A small three-phase motor drives a pump rotor at 60,000 rpm in vacuum, and this piece carries its winding and its magnetic flux. It is bonded into a 54 mm aluminium bore and surrounds a two-pole magnet, 22 mm long, whose sleeve is 20 mm in diameter. The winding has three coils of 20 turns, each turn a bundle of 2.26 mm² of copper carrying 7.5 A, with insulation 0.4 mm thick all round; 1,500 motors are built a year.

Two poles at 60,000 rpm take the flux through 1,000 cycles a second, and thick steel would heat up with eddy currents. The core is therefore a bonded stack of stamped laminations, 0.2 mm thick, in NO20 electrical steel.

Three coils have six sides, so there are six slots. Each holds 20 x 2.26 = 45 mm² of copper. Inside the insulation a slot offers about 98 mm², a fill of 0.46, which is easy to wind. Slot openings are 2 mm wide for the wires.

The teeth are 6 mm wide and the ring behind the slots is 5 mm thick, to carry the flux round from pole to pole.

The bore is 21.6 mm, 0.8 mm clear of the sleeve. The outside is 0.03 mm small on the radius for adhesive. Epoxy covers all but the bore and this seat.

The part in FreeCAD (millimetres):

```python
"""Motor core."""

import FreeCAD as App
import Part
from FreeCAD import Vector

BOND = 0.03
MOTOR_H = 22
CORE_R = 27
CORE_BORE = 10.8
SLOTS = 6
SLOT_IN = 12.5
SLOT_OUT = 22
TOOTH = 6

Z = Vector(0, 0, 1)


def motor_slots(liner=0):
    ring = Part.makeCylinder(SLOT_OUT - liner, MOTOR_H)
    ring = ring.cut(Part.makeCylinder(SLOT_IN + liner, MOTOR_H))
    width = TOOTH + 2 * liner
    tooth = Part.makeBox(SLOT_OUT + 1, width, MOTOR_H, Vector(0, -width / 2, 0))
    for i in range(SLOTS):
        ring = ring.cut(tooth.rotated(Vector(), Z, i * 360 / SLOTS))
    return ring


slots = motor_slots()
core = Part.makeCylinder(CORE_R - BOND, MOTOR_H)
core = core.cut(Part.makeCylinder(CORE_BORE, MOTOR_H))
# Turn the seam of the bore into a slot opening, where it is cut away
core = core.rotated(Vector(), Z, 180 / SLOTS)
core = core.cut(slots)

opening = Part.makeBox(5, 2, MOTOR_H, Vector(SLOT_IN - 5 / 2, -1, 0))
for i in range(SLOTS):
    core = core.cut(opening.rotated(Vector(), Z, (i + 0.5) * 360 / SLOTS))

result = core.removeSplitter()
Part.show(result)
```
